Where a drone's spray boom pivots on its bracket, stalks and fingers could get between the two from the outboard side. A shield is wanted there, alike for the left and right booms. Take the pivot's axis and the plane where boom and bracket meet as datum. The bracket's flat outboard face begins 23 mm above the axis. It has two M3 threads: one 28 mm above the axis and 11 mm behind the plane, the other 29 mm above and 26 mm behind. The boom's round head, 42 mm across, turns 2.4 mm inboard of that face at the closest. The boom leans outboard below its head, so nothing may reach more than 12 mm below the axis. Loads are light knocks, in wet chemicals; 4,000 a year.

A flat plate on the bracket's face can cover the gap without touching the boom, since the head turns 2.4 mm farther in and the boom's leaning side stays 1.3 mm clear of the plate's point. That makes bends unnecessary, and the same blank turned over serves the other side.

The shape is a triangle. Its broad side lies on the bracket round the two screws, and one corner reaches down across the boom's head. With its point rounded, that corner ends about 8 mm below the pivot's axis, before the boom leans out to meet it.

The corner is unsupported, so I use 1.9 mm sheet: stiff enough that a light knock does not push it into the turning head. 5052-H32 withstands the spray, and laser cutting needs no tool. The corners are rounded to 1.5 mm, and tumbling takes off the sharp edges. Red anodising makes the pinch point easy to see. Two 3.2 mm holes take the M3 screws.

The model, in build123d:

```python
"""Knuckle guard. x runs down from the pivot's axis, y back from the plane where boom and bracket meet, z outboard from the bracket's face."""

import math
from build123d import *

CLEAR = {2.5: 2.9, 2.9: 3.2, 3: 3.4, 3.9: 4.3, 4: 4.5, 5: 5.5, 6: 6.6, 8: 8.4}
UP, DOWN, FORE, AFT, OUT, IN = (Vector(v) for v in ((0, 0, 1), (0, 0, -1), (-1, 0, 0), (1, 0, 0), (0, -1, 0), (0, 1, 0)))
DRAFT = 1.5


def lean(height, angle=DRAFT):
    return height * math.tan(math.radians(angle))


TAB_PLAN, TAB_SCREWS, TAB_T = [(-27, -3), (-38, 33), (10, 36)], [(-28, 11), (-29, 26)], 1.9
CUT = Mode.SUBTRACT


def outline(points, r=0):
    """The sketch of a polygon with round corners; a third number at a corner is its own radius."""
    if sum(a[0] * b[1] - a[1] * b[0] for a, b in zip(points, [*points[1:], points[0]])) < 0:
        points = points[::-1]
    with BuildSketch() as sketch:
        Polygon(*(p[:2] for p in points), align=None)
        for p in points:
            if radius := p[2] if len(p) > 2 else r:
                fillet(sketch.vertices().sort_by_distance((*p[:2], 0))[0], radius)
    return sketch.sketch.face()


def prism(face, z0, z1, draft=0):
    """A sketch extruded from z0 to z1; with draft it narrows on the way."""
    solid = Solid.extrude_taper(face, (0, 0, abs(z1 - z0)), draft) if draft else Solid.extrude(face, (0, 0, abs(z1 - z0)))
    return Pos(0, 0, z0) * (solid if z1 > z0 else solid.mirror(Plane.XY))


def pad(face, z0, z1, draft=0, on=Pos(), mode=Mode.ADD):
    add(on * prism(face, z0, z1, draft), mode=mode)


def cone(at, along, d, length, draft=0):
    plane = Plane(at, z_dir=along)
    return Solid.make_cone(d / 2, d / 2 - lean(length, draft), length, plane) if draft else Solid.make_cylinder(d / 2, length, plane)


def bosses(points, d, z0, z1, draft=0, on=Pos(), mode=Mode.ADD):
    """Round bosses, d across at z0."""
    add([on * cone((*p[:2], z0), UP if z1 > z0 else DOWN, d, abs(z1 - z0), draft) for p in points], mode=mode)


def holes(points, d, z0, z1, draft=0, on=Pos()):
    bosses(points, d, z0, z1, draft, on, CUT)


with BuildPart() as tab:
    pad(outline(TAB_PLAN, 1.5), 0, TAB_T)
    holes(TAB_SCREWS, CLEAR[2.9], 0, TAB_T)

result = tab.part
```
